Design the front cover of a small floor robot, which shields its sensor board and pushes boxes of 100 g; its tip must take 1.5 N from the front. In mm from the middle of the axle, x forward, it sits on a board 1.6 thick, 12 to 13.6 above the floor, whose edge runs through (63, 45.5), (94, 13), (111, 13), (91, 37.5), (91, 46), (111.5, 47), (125.5, 34), (134, 18.5) and (143.5, 8.5), mirrored, with 3.5 corner radii. Four 2.9 × 9.5 tapping screws come up through the board at (88.5, 0), (97, ±41) and (139, 0), parts up to 5 tall stand on the head, and trimmers and a chip that must stay in reach end at x = 82.3 near the centre line. The robot should stay light, and 300 are built a year.

At 300 a year a mould has few pieces to pay for it, so the nose is milled from 15 mm ABS sheet.

- It is an arrowhead 102 mm wide that follows the board's head, with two prongs swept back. Its neck starts at x = 84, clear of the trimmers and the chip.
- The underside is relieved 3.6 mm to sit on the board, with at least 0.4 mm of play round the edge. The skirt then hangs 2 mm below the board, so the ABS meets the load first.
- Hollows leave a 2 mm roof, side walls of about 2 mm and 9.4 mm of height over the board. They save about 30 g there. Their 3.2 mm corners suit a 6 mm cutter.
- Solid material stays at the four screws. The 2.3 mm pilot holes go 8.8 mm deep, for 7.9 mm of screw, and stop 2.6 mm below the top.
- The top edge has a 3 mm radius.

The part in CadQuery (millimetres):

```python
"""Nose. x and y run from the middle of the axle; z = 0 is the skirt's lower edge, 10 mm above the floor."""

import cadquery as cq

LEAD_IN = 0.4
TYRE_D = 67
BOARD_T, BOARD_Z, BOARD_R = 1.6, 12, 3.5
TAIL_X = -TYRE_D / 2  # the tail meets the floor when the nose has risen 25 degrees, and keeps the robot from going over backwards
MAIN_OUTLINE = [(TAIL_X, 39), (-27, 45.5), (63, 45.5), (94, 13), (111, 13), (91, 37.5), (91, 46), (111.5, 47), (125.5, 34), (134, 18.5), (143.5, 8.5)]  # rear and head
DECK_Z = BOARD_Z + BOARD_T
NOSE_Z, NOSE_H, NOSE_R, NOSE_EDGE_R, NOSE_TOP_T = 10, 15, 4, 3, 2
NOSE_OUTLINE = [(84, 16), (105, 16), (90, 34.5), (75, 37.5), (75, 49.5), (100, 51), (113, 50.5), (128, 36), (136.5, 20.5), (146.5, 10)]
NOSE_ROOM, NOSE_ROOM_R = [(92, 14), (109.5, 14), (94.5, 32.5), (100.5, 37), (100.5, 48.5), (112, 48.5), (126.3, 34.7), (134.8, 19.2), (141.5, 12), (135.5, 5)], 3.2
PRONG_ROOM = [(77, 39.2), (93.5, 36), (93.5, 48.5), (77, 47.5)]
NOSE_SCREWS = [(88.5, 0), (97, -41), (97, 41), (139, 0)]
NOSE_PLAY, SKIRT_X, NOSE_PILOT_D, NOSE_PILOT_L = 0.4, 96, 2.3, 8.8
NOSE_SEAT = DECK_Z - NOSE_Z
SIDES = (-1, 1)  # right, left


def rounded(points, radius):
    wire = cq.Wire.makePolygon([cq.Vector(x, y, 0) for x, y in points], close=True)
    return wire.fillet2D(radius, wire.Vertices())


def outline(half, radius):
    return rounded([(x, -y) for x, y in half] + half[::-1], radius)


def nose_seat_shape():
    """Where the nose is relieved to lie on the main board; its skirt hangs round the board's head."""
    neck = cq.Workplane("XY").box(
        SKIRT_X, 2 * (NOSE_OUTLINE[0][1] + NOSE_R), NOSE_SEAT, centered=(False, True, False)
    )
    return (
        cq.Workplane("XY")
        .newObject([outline(MAIN_OUTLINE, BOARD_R)])
        .toPending()
        .offset2D(NOSE_PLAY)
        .extrude(NOSE_SEAT)
        .union(neck)
    )


def nose_rooms_shape():
    """The hollows over the board's head and in the two prongs."""
    rooms = [rounded([(x, side * y) for x, y in PRONG_ROOM[::side]], NOSE_ROOM_R) for side in SIDES]
    rooms.append(outline(NOSE_ROOM, NOSE_ROOM_R))
    return cq.Workplane("XY").newObject(rooms).toPending().extrude(NOSE_H - NOSE_TOP_T)


pilot = (
    cq.Workplane("XZ")
    .polyline([
        (0, NOSE_SEAT),
        (NOSE_PILOT_D / 2 + LEAD_IN, NOSE_SEAT),
        (NOSE_PILOT_D / 2, NOSE_SEAT + LEAD_IN),
        (NOSE_PILOT_D / 2, NOSE_SEAT + NOSE_PILOT_L),
        (0, NOSE_SEAT + NOSE_PILOT_L),
    ])
    .close()
    .revolve(360, (0, 0, 0), (0, 1, 0))
)

result = (
    cq.Workplane("XY")
    .newObject([outline(NOSE_OUTLINE, NOSE_R)])
    .toPending()
    .extrude(NOSE_H)
    .faces(">Z")
    .edges()
    .fillet(NOSE_EDGE_R)
    .cut(nose_seat_shape())
    .cut(nose_rooms_shape())
)
for x, y in NOSE_SCREWS:
    result = result.cut(pilot.translate((x, y, 0)))
```
